- Function: joins a cross tube of a conveyor bed to the conveyor's side wall.
- Datum: axis of the fixing hole in the wall, at the wall's inner face.
- Wall: 3 mm stainless with a 12 mm hole. An M10 x 16 bolt comes from outside; nobody can hold a nut inside once the bed is in.
- Tube: stainless, 40 x 40 x 2 mm, square to the wall. Its axis is 30 mm above the datum and its end 10 mm from the wall.
- Load: 330 N down from the tube. The joint also holds the two side walls at their distance.
- Wet cleaning.
- 48 pieces a year.

Without access for a nut, the thread must be in this piece. It fills the 10 mm between wall and tube, and that thickness gives the M10 thread one full diameter. It is laser-cut from stainless 304, then drilled and tapped.

The outline is 50 x 72 mm. Around the tube it stands out 5 mm at both sides and at the top, which leaves a ledge for the weld. Below, it reaches 17 mm past the bolt's axis.

The bolt sits 10 mm under the tube's lower face. Its tip comes 3 mm through the plate and passes under the tube with 5 mm to spare, so it can't touch the weldment and stop before it clamps. The 330 N is carried by friction under the bolt's head. The wall's 12 mm hole leaves 1 mm all round to align the bed before tightening.

The part in build123d (millimetres):

```python
"""Bed plate."""

from build123d import *

BED = 40
BED_PLATE_T = 10


def pierce(d, *points):
    with Locations(*points):
        Circle(d / 2, mode=Mode.SUBTRACT)


def blank(w, h, *patterns, r=0, centre=(0, 0)):
    """A rectangle with patterns of holes, each (diameter, points)."""
    with BuildSketch() as face:
        with Locations(centre):
            RectangleRounded(w, h, r) if r else Rectangle(w, h)
        for d, points in patterns:
            pierce(d, *points)
    return face.sketch


with BuildPart() as plate:
    extrude(blank(BED + 10, 72, (10, [(0, 0)]), r=3, centre=(0, 19)), BED_PLATE_T)

result = plate.part
```
